Design the right ear of a plush cat, one per toy and 100,000 a year. It is sewn to the head's back panel at a spot where the rounded crown slopes down and outward at about 45 degrees, and a thin pink lining, 1 mm thick, is sewn into its hollow, which faces forward and a little outward. It should stand up like an alert cat's ear and spring back after being squashed in a carton or held in a fist, with nothing hard inside.

An ear with nothing hard inside must stand by its shape and its cloth alone. I use plush in two layers, 5 mm together, stretched over a form into a scoop and trimmed. The curved back stiffens it, where a flat flap would fold over.

The scoop is about 51 mm wide at the base and 36 mm high. At the base it is 22 mm deep from back to front edge, which gives a long curved seam to hold it upright and leaves a 17 mm hollow for the lining.

A symmetrical ear on this slope would point 45 degrees outward. So the tip is shifted about 15 mm toward the crown, and the ear then leans only about 25 degrees from vertical. The outline narrows to a small rounded tip.

The part in build123d (millimetres):

```python
"""Ear right. Its base lies at z = 0. z points square out of the sloping crown, not upright; x points the way the hollow faces, and y up the slope toward the top of the head."""

import functools
import math
from build123d import *

def sin(degrees):
    return math.sin(math.radians(degrees))


def cos(degrees):
    return math.cos(math.radians(degrees))


EAR = [(-6, -25, 25, -25, 27, 2), (0, -24, 24, -26, 25, 2), (10, -21.5, 21.5, -27, 19, 2), (20, -17.5, 17.5, -27, 11.5, 2), (27.5, -13.5, 13.5, -26, 4, 2),
       (32.5, -9.5, 9.5, -23.5, -2.5, 2), (35.2, -5.3, 5.3, -20, -9, 2), (36, -2, 2, -16.8, -12.8, 2)]
EAR_THICK = 5  # two layers of plush
EAR_FRONT = -2


def row_at(rows, share):
    """The row at that share of the way, on a smooth curve through the given ones."""
    steps = [math.hypot(b[0] - a[0], sum(abs(v - u) for u, v in zip(a[1:5], b[1:5])) / 4) for a, b in zip(rows, rows[1:])]
    rates = [[(v - u) / h for u, v in zip(a, b)] for a, b, h in zip(rows, rows[1:], steps)]
    slopes = [[(p * k + q * h) / (h + k) for p, q in zip(a, b)] for a, b, h, k in zip(rates, rates[1:], steps, steps[1:])]
    slopes = [[2 * r - s for r, s in zip(rates[0], slopes[0])], *slopes, [2 * r - s for r, s in zip(rates[-1], slopes[-1])]]
    run, k = share * sum(steps), 0
    while k < len(steps) - 1 and run > steps[k]:
        run, k = run - steps[k], k + 1
    t, h = run / steps[k], steps[k]
    return [(1 + 2 * t) * (1 - t) ** 2 * a + t * (1 - t) ** 2 * h * p + t * t * (3 - 2 * t) * b + t * t * (t - 1) * h * q
            for a, b, p, q in zip(rows[k], rows[k + 1], slopes[k], slopes[k + 1])]


def on_row(row, angle):
    z, x0, x1, y0, y1, n = row
    r = (abs(cos(angle)) ** n + abs(sin(angle)) ** n) ** (-1 / n)
    return Vector((x0 + x1 + (x1 - x0) * r * cos(angle)) / 2, (y0 + y1 + (y1 - y0) * r * sin(angle)) / 2, z)


def under_fur(rows, share, angles, depth):
    """Points a depth under the surface on one ring of a soft body, each with the way out."""
    before, row, after = (row_at(rows, share + step) for step in (-0.002, 0, 0.002))
    ways = [(on_row(row, a + 1) - on_row(row, a - 1)).cross(on_row(after, a) - on_row(before, a)).normalized() for a in angles]
    return [(on_row(row, a) - way * depth, way) for a, way in zip(angles, ways)]


def soft_body(rows, depth=0.0, start=0, rings=26, points=24, lift=None):
    """A smooth solid along z through rows, or the one that lies a depth under its surface. Its loft closes at the angle start; lift raises its points."""
    wires = []
    for i in range(rings):
        ring = [p for p, _ in under_fur(rows, i / (rings - 1), [start + 360 * j / points for j in range(points)], depth)]
        if i in (0, rings - 1):
            ring = [Vector(p.X, p.Y, sum(q.Z for q in ring) / points) for p in ring]
        if lift:
            ring = [p + Vector(0, 0, lift(p)) for p in ring]
        wires.append(Wire([Edge.make_spline(ring, periodic=True, parameters=list(range(points + 1)))]))
    return Solid.make_loft(wires)


def ear_form(depth):
    return soft_body(EAR, depth, rings=14)


def ear_layer(depth, thickness):
    with BuildPart() as ear:
        add(ear_form(depth))
        add(ear_form(depth + thickness), mode=Mode.SUBTRACT)
        split(bisect_by=Plane.XY.offset(depth / 2))
        split(bisect_by=Plane.YZ.offset(EAR_FRONT), keep=Keep.BOTTOM)
    return ear.part


@functools.cache
def make_ear_left():
    return ear_layer(0, EAR_THICK)


part = make_ear_left()
about = Plane.XZ

with BuildPart() as twin:
    add(part.mirror(about))

result = twin.part
```
